Two plastic crank pieces, one at each side of a toy's gearbox, must turn as one and keep their pins in line. This shaft joins them. From its middle, the crank pieces surround it from about 4.9 mm outward on either side, can be shaped to hold its angle beyond 7 mm, and end at 12.4 mm; their bores will be made to suit. Between them a gear with a 2.1 mm bore runs freely on the shaft at up to 940 rpm, and is slid on over one end. The shaft passes half the drive's stall torque, 0.065 N m, from one crank to the other. The inside of the box is greased, and 100,000 shafts a year are wanted.

The running gear's bore sets the diameter at 2 mm, with 0.1 mm of play. Plain wire of C10C is strong enough: 16 × 65/(π × 2³) = 41 MPa in torsion, and about 100 MPa if only a 1.5 mm core is counted at the ends.

The cranks need a fixed angle as well as grip. A knurl would grip, but would not set the angle, and its raised ridges would scratch the gear's bore on the way in. So each end has a flat 0.5 mm deep, from 7 mm outward. Both flats lie in one plane and time the two pins, and they stay inside the 2 mm circle.

The shaft is 23.2 mm long, so each end stops 0.8 mm inside its crank. Chamfers of 0.3 mm lead it into the tight bores. Cutting and forming from wire wastes almost nothing at this volume.

The model, in build123d:

```python
"""Posture shaft."""

from build123d import *

SHAFT_D = 2
SHAFT_HALF = 11.6
SHAFT_CHAMFER = 0.3
KEY_DEEP, KEY_FROM = 0.5, 7  # the flats at both ends lie in one plane, and time the cranks


def box(xs, ys, zs):
    return Solid.make_box(*(abs(b - a) for a, b in (xs, ys, zs)), Plane((min(xs), min(ys), min(zs))))


def turned(*corners):
    """A solid of revolution about z through corners (r, z)."""
    with BuildPart() as solid:
        with BuildSketch(Plane.XZ):
            Polygon(*corners, align=None)
        revolve(axis=Axis.Z)
    return solid.part


def key_flat(d, z0, z1):
    """What the flat takes from a shaft of that diameter."""
    return box((-d, d), (KEY_DEEP - d / 2, -d), (z0, z1))


def rod(d, z0, z1, chamfer_by=0.2):
    return turned((0, z0), (d / 2 - chamfer_by, z0), (d / 2, z0 + chamfer_by), (d / 2, z1 - chamfer_by), (d / 2 - chamfer_by, z1), (0, z1))


d = SHAFT_D
end = SHAFT_HALF

with BuildPart() as shaft:
    add(rod(d, -end, end, SHAFT_CHAMFER))
    add([key_flat(d, side * KEY_FROM, side * end) for side in (1, -1)], mode=Mode.SUBTRACT)

result = shaft.part
```
